A plastic guide is bonded onto the steel end cap of a vacuum bottle after brazing. It needs a surround that holds it down while the epoxy cures and backs up the bond afterwards. Datum: the cap's flat outer face.

- Guide: a round flange, 44.4 mm across and 5 mm high, lowered from above. Its side is upright to 3.6 mm, then chamfered.
- It has two opposite flats that lean in at 45° and pass 22.1 mm from the axis at 3.2 mm height. Their angle round the axis is known only once the guide is in.
- Cap: stainless, 0.91 mm thick and 56 mm across, with a rounded edge of 2.8 mm radius. The joint to it must survive about 800 °C.
- The top of the guide must stay readable from the side.
- Loads: 250 N upwards and 30 N·m, shared with the bond.
- Indoor air. 30,000 a year.

The guide's angle is unknown beforehand, so the ring is plain all round and its wall is dented where the flats turn out to be. The two dents lean in at 45° and press the guide down. The wall has no slits, so denting shears nothing.

It starts as a washer of 304L, 0.61 mm thick, with its hole flanged up: soft enough to dent, and the same steel as the cap. A laser weld joins the foot before the furnace, while the cap is still a loose piece.

The bore is 44.8 mm, which leaves about 0.2 mm round the guide for epoxy. The wall is 4.5 mm high, so it reaches about 1.3 mm past the lower edge of the flats but stays 0.5 mm below the guide's top. The foot is 51 mm across and meets the wall in a drawn radius of three thicknesses, which leaves a flat seat about 1 mm wide for the weld.

CAD program (OpenSCAD, mm):

```openscad
// Retainer. As staked: its rim is dented onto the guide's two flats, wherever these turn out to be.

$fn = 192;

WALL = 2;
RETAINER_D = 46;
RETAINER_H = 4.5;
RETAINER_T = 0.61;
FOOT_D = 51;
DENT_Z = 3.2;  // the rim is staked onto flats of the guide
DENT_AT = 24;
DENTS = 2;
ARC_STEP = 3.75;  // degrees between the points of the bend


// A round sheet piece: a wall of inner radius r that bends out into a foot; radius is that of the bend's outside.
module drawn(r, h, foot_r, radius, thickness) {
    function bend(a, bend_r) = [r + radius + bend_r * cos(a), radius + bend_r * sin(a)];

    rotate_extrude()
        polygon(concat(
            [[r, h]],
            [for (a = [180 : ARC_STEP : 270]) bend(a, radius)],
            [[foot_r, 0], [foot_r, thickness]],
            [for (a = [270 : -ARC_STEP : 180]) bend(a, radius - thickness)],
            [[r + thickness, h]]
        ));
}


// What lies beyond the flats of the stakes, which lean in by 45 degrees from r at DENT_Z.
module dents(r) {
    for (k = [0 : DENTS - 1])
        rotate([0, 0, DENT_AT + k * 360 / DENTS])
            rotate([90, 0, 0])
                linear_extrude(height = 2 * r, center = true)
                    polygon([[r + 1, DENT_Z - 1], [r + 1, DENT_Z + WALL], [r - WALL, DENT_Z + WALL]]);
}


module retainer() {
    difference() {
        union() {
            drawn(RETAINER_D / 2 - RETAINER_T, RETAINER_H, FOOT_D / 2, 3 * RETAINER_T, RETAINER_T);
            // the metal that the stakes push inwards
            intersection() {
                translate([0, 0, RETAINER_H / 2])
                    cylinder(h = RETAINER_H / 2, r = (RETAINER_D - RETAINER_T) / 2);
                dents(RETAINER_D / 2 - RETAINER_T * sqrt(2));
            }
        }
        dents(RETAINER_D / 2);
    }
}

retainer();
```
